- Rear seal on a brake piston: it keeps reservoir fluid from leaking out past the piston.
- Datum: the rear wall of its groove; forward is toward the fluid.
- Groove: 9 mm across at its floor, 5 mm long. Behind it is a land of 12.67 mm, ahead a collar of 11 mm.
- It is fitted from the piston's rear end, over the 12.67 mm land behind the groove.
- Bore: 12.7 mm, entered through a 30° lead-in 14.9 mm wide at its mouth.
- Motion: slides 11 mm with the piston.
- Pressure: only the head of fluid in a vented reservoir, below 0.01 bar.
- DOT 4 brake fluid, −40 to 80 °C; 20,000 a year.

With almost no pressure to spread it, this seal must press on the bore by its own spring. The lip is therefore 13.5 mm across when free, 0.4 mm a side over the bore, and only 0.8 mm thick, to keep friction low.

It is one closed ring of EPDM, which bears the fluid and stretches over the rear land: from 8.6 to 12.67 mm, or 47 %. The 8.6 mm hole then grips the 9 mm groove floor.

Stretching also swells the outside. With the rubber's volume unchanged, a 12.2 mm heel grows to 2 × √(6.1² − 4.3² + 4.5²) = 12.5 mm, which still clears the bore.

An inner sleeve, 0.8 mm thick, lies along the groove floor. The cup is 4.6 mm long in the 5 mm groove. It is compression moulded and parted at the heel, so no flash reaches the lips.

CAD program (FreeCAD, mm):

```python
"""Secondary cup."""

import FreeCAD as App
import Part
from FreeCAD import Vector

STEM = 9
LIP = 13.5
CUP_H = 4.6
CUP_BASE = 2
GRIP = 0.2
SECOND_HEEL, SECOND_WALL = 12.2, 0.8  # stretched on the piston, the secondary cup's heel stays clear of the bore


def turned(*outline):
    """A solid of revolution about z, from its outline of (radius, z)."""
    points = [Vector(r, 0, z) for r, z in outline]
    face = Part.Face(Part.makePolygon(points + points[:1]))
    return face.revolve(Vector(0, 0, 0), Vector(0, 0, 1), 360)


def cup_lip(heel, wall):
    """A cup's outside, from its heel to the tip of its lip."""
    return [(heel / 2, 0), (heel / 2, CUP_BASE), (LIP / 2, CUP_H - 0.5), (LIP / 2, CUP_H), (LIP / 2 - wall, CUP_H)]


hole, floor = STEM / 2 - GRIP, CUP_BASE + 0.6
sleeve = hole + SECOND_WALL

result = turned((hole, 0), *cup_lip(SECOND_HEEL, SECOND_WALL), (sleeve + 0.35, floor), (sleeve + 0.05, floor), (sleeve, CUP_H), (hole, CUP_H))
Part.show(result)
```
